Two arms carry a toy car's front wheels and swing on upright 3 mm steel pins, 40 mm apart, whose feet stand in the car's belly; the bridge has to hold their tops. Taking the line through the pins as datum and heights from the tops of four belly posts, the pins reach 2.2 mm up. The posts, with pilots for 2.6 mm screws, stand 8 mm from the middle and 4 ahead, and 20 mm from the middle and 9.2 behind. A slider passes 4.1 mm above the posts, and the arms turn 0.3 below. On the middle line, 7.5 mm behind, an M3 nut lies loose in a hexagonal pocket with its top 14.5 mm down, and has to stay there while its screw is worked from below. A child leaning on the nose pushes each pin's top with 75 N, of which 64 N point back and 39 N in toward the middle. Four ribs of the belly, 2.4 mm thick, stand 8 and 20 mm from the middle on both sides and lean on the car's body behind them; their front ends lie 13 mm behind the datum, and they rise 2.8 mm above the posts.

Each pin pushes with 75 N, and a plate across both lets the sideways parts cancel. The backward parts add up to 2 x 64 = 128 N, so the plate's straight rear edge lies just ahead of the four ribs and leans on them, and the posts needn't bear it all. I mould it in ABS, 2.8 mm thick and about 49 x 21 mm, with one screw to each post. The pins stand 2.2 mm deep in 3.08 mm seats. The lead-in and the pin's own chamfer take about 0.7 mm of that, so the pressure is 75 / (3 x 1.5) = 17 MPa, well under the 40 MPa or so at which ABS yields. The seats are blind, with a small cap above each, so the pins can't rise into the slider.

The slider decides the rest of the top. A screw head lying on a 2.8 mm plate would foul it, so the heads sink into 5.3 mm wells over 1.6 mm floors and clear it by 0.3.

The loose nut needs a lid, and a tube reaching down from the bridge saves a separate piece. It ends 0.3 mm above the nut, so it doesn't clamp it, and its bore gives the screw's tip room.

The model, in CadQuery:

```python
"""Pivot bridge. It ties the tops of both pivot pins to four posts, and its tube keeps the door's nut down.
Drawn from the car's rear axle, y to the tail and z up: the line through the pins is at y = -142, the posts' tops at z = -27.7."""

import math
import cadquery as cq

SKIN_DRAFT = 2
RIB_DRAFT = 0.6
CLEAR = 2.9
WELL = 5.6  # takes the head and a PH1 driver
DECK_T = 1.6  # floor under the screw heads
PIVOT = (20, -142)
PIVOT_D = 3
PIVOT_L = 28
PIVOT_FOOT = -53.5
ARM_TOP = -28
BRIDGE_POSTS = [(8, -146), (PIVOT[0], -132.8)]
BRIDGE_Z, BRIDGE_T, BRIDGE_REAR = ARM_TOP + 0.3, 2.8, -129.1
DOOR_SCREW = (0, -134.5)
DOOR_CLEAR = 3.6
NUT_Z = -44.6
NUT_AF = 5.5
NUT_H = 2.4


def tan(angle):
    return math.tan(math.radians(angle))


def turned(profile, at=(0, 0)):
    """A profile of (radius, height) revolved about the vertical through a point."""
    return cq.Workplane("XZ").polyline(profile).close().revolve(360, (0, 0), (0, 1)).translate((*at, 0))


def peg(at, d, start, end, angle=RIB_DRAFT):
    """A round boss or core pin, d across at start, narrowing toward end (widening if the angle is negative)."""
    return turned([(0, start), (d / 2, start), (d / 2 - abs(end - start) * tan(angle), end), (0, end)], at)


def seat(at, d, mouth, floor):
    """Bore for a pin or shaft, d across, with its lead-in."""
    lead, r = math.copysign(0.3, floor - mouth), d / 2
    return turned([(0, mouth), (r + 0.2, mouth), (r, mouth + lead), (r, floor), (0, floor)], at)


def paired(points):
    return [(way * x, y) for x, y in points for way in (1, -1)]


top, pivots, posts = BRIDGE_Z + BRIDGE_T, paired([PIVOT]), paired(BRIDGE_POSTS)
half = [(BRIDGE_POSTS[0][0] + 3, BRIDGE_POSTS[0][1] - 4.5), (PIVOT[0] + 4.6, PIVOT[1] - 4.2), (PIVOT[0] + 4.6, BRIDGE_REAR)]
outline = cq.Sketch().polygon(half + [(-x, y) for x, y in half[::-1]] + half[:1]).vertices().fillet(2)

bridge = cq.Workplane("XY", origin=(0, 0, BRIDGE_Z)).placeSketch(outline).extrude(BRIDGE_T, taper=SKIN_DRAFT)
bridge = bridge.union(peg(DOOR_SCREW, NUT_AF + 0.2, BRIDGE_Z, NUT_Z + NUT_H + 0.3))
for at in pivots:
    bridge = bridge.union(peg(at, 6.2, top, PIVOT_FOOT + PIVOT_L + 1.3, SKIN_DRAFT))
    bridge = bridge.cut(seat(at, PIVOT_D + 0.08, BRIDGE_Z, PIVOT_FOOT + PIVOT_L + 0.2))
for at in posts:
    bridge = bridge.cut(peg(at, CLEAR, BRIDGE_Z, BRIDGE_Z + DECK_T, 0))
    bridge = bridge.cut(peg(at, WELL - 0.3, BRIDGE_Z + DECK_T, top, -SKIN_DRAFT))
bridge = bridge.cut(peg(DOOR_SCREW, DOOR_CLEAR + 0.1, top, NUT_Z + NUT_H))

result = bridge
```
